A robot arm's foot has a 20 mm opening in one side, through which a fitter reaches the power wiring. This part closes it.

Requirements:
- It lies on a flat face 80 mm wide, which ends 30 mm above the opening's centre.
- The face has four M3 threads, 8 mm deep, on a rectangle of 67 × 47 mm centred on the opening.
- A rubber gasket, 1 mm thick and 75 × 55 mm, lies between and is squeezed to 0.8 mm.
- Keep out cardboard dust and wiping water. The only load is the gasket's pressure and a knock.
- It must not stand out more than 5 mm, screw heads included.
- Yearly need: 300.

With so little load, a flat plate is enough. I cut it by laser from 2 mm aluminium 5052, which resists wiping water and takes an anodised finish. No bend or pocket is needed.

The outline is 76 × 56 mm, which covers the gasket by 0.5 mm all round and stays 2 mm inside the face's side edges. The corners have a 2 mm radius.

Four 3.4 mm holes sit 4.5 mm from the edges, over the given threads. An M3 × 8 button screw passes 2 mm of plate and 0.8 mm of gasket, and keeps 5.2 mm in the thread. Its low head, about 1.7 mm, brings the total to 4.5 mm off the face.

The part in build123d (millimetres):

```python
"""Power cover. It is drawn flat and centred on the opening: z = 0 is its gasket side, and y points up the foot's face.

The pads' tops and COVER_Z, the cover's lower edge, are heights above the foot's underside."""

from typing import NamedTuple
from build123d import *

CLEAR = {2.5: 2.9, 3: 3.4, 4: 4.5, 5: 5.5, 6: 6.6, 8: 9, 10: 11, 12: 13.5}  # ISO 273
SUNK_HEAD = 2.24
SINK = 0.5  # a countersunk head lies this far under the surface; this part has none
FOOT_PADS = ((0, 80, 78), (-90, 70, 56))  # facing angle, width, top
COVER_T = 2
COVER_Z = 20
COVER_MARGIN = 2
UP = (0, 0, 1)
ON = (Align.CENTER, Align.CENTER, Align.MIN)
UNDER = (Align.CENTER, Align.CENTER, Align.MAX)


def grid(dx, dy, centre=(0, 0)):
    return [(centre[0] + i * dx / 2, centre[1] + j * dy / 2) for i in (-1, 1) for j in (-1, 1)]


class Bore(NamedTuple):
    at: tuple
    along: tuple
    d: float
    depth: float
    through: bool = True
    tap: float = 0
    thread: float = 0
    sink: float = 0
    ream: bool = False


def clear(points, z, along, m, depth, sunk=False):
    return [Bore((*p, z), along, CLEAR[m], depth, sink=SUNK_HEAD * m * sunk) for p in points]


def drill(holes):
    """Cuts the holes out of the piece that is being built."""
    for kind in dict.fromkeys(h[2:] for h in holes):
        d, depth, _, tap, thread, sink, _ = kind
        with Locations(*[Plane(h.at, z_dir=-Vector(h.along)) for h in holes if h[2:] == kind]):
            if depth > thread:
                Cylinder(d / 2, depth, align=UNDER, mode=Mode.SUBTRACT)
            if tap:
                Cylinder(tap / 2, thread, align=UNDER, mode=Mode.SUBTRACT)
            if sink:
                Cone(d / 2, sink / 2, (sink - d) / 2, align=UNDER, mode=Mode.SUBTRACT)
                Cylinder(sink / 2, 2 * SINK, align=ON, mode=Mode.SUBTRACT)


def cover_size(pad):
    return pad[1] - 2 * COVER_MARGIN, pad[2] - COVER_MARGIN - COVER_Z


def cover_spots(pad):
    return grid(*(v - 9 for v in cover_size(pad)))


pad = FOOT_PADS[0]

with BuildPart() as part:
    with BuildSketch():
        RectangleRounded(*cover_size(pad), 2)
    extrude(amount=COVER_T)
    drill(clear(cover_spots(pad), 0, UP, 3, COVER_T))

result = part.part
```
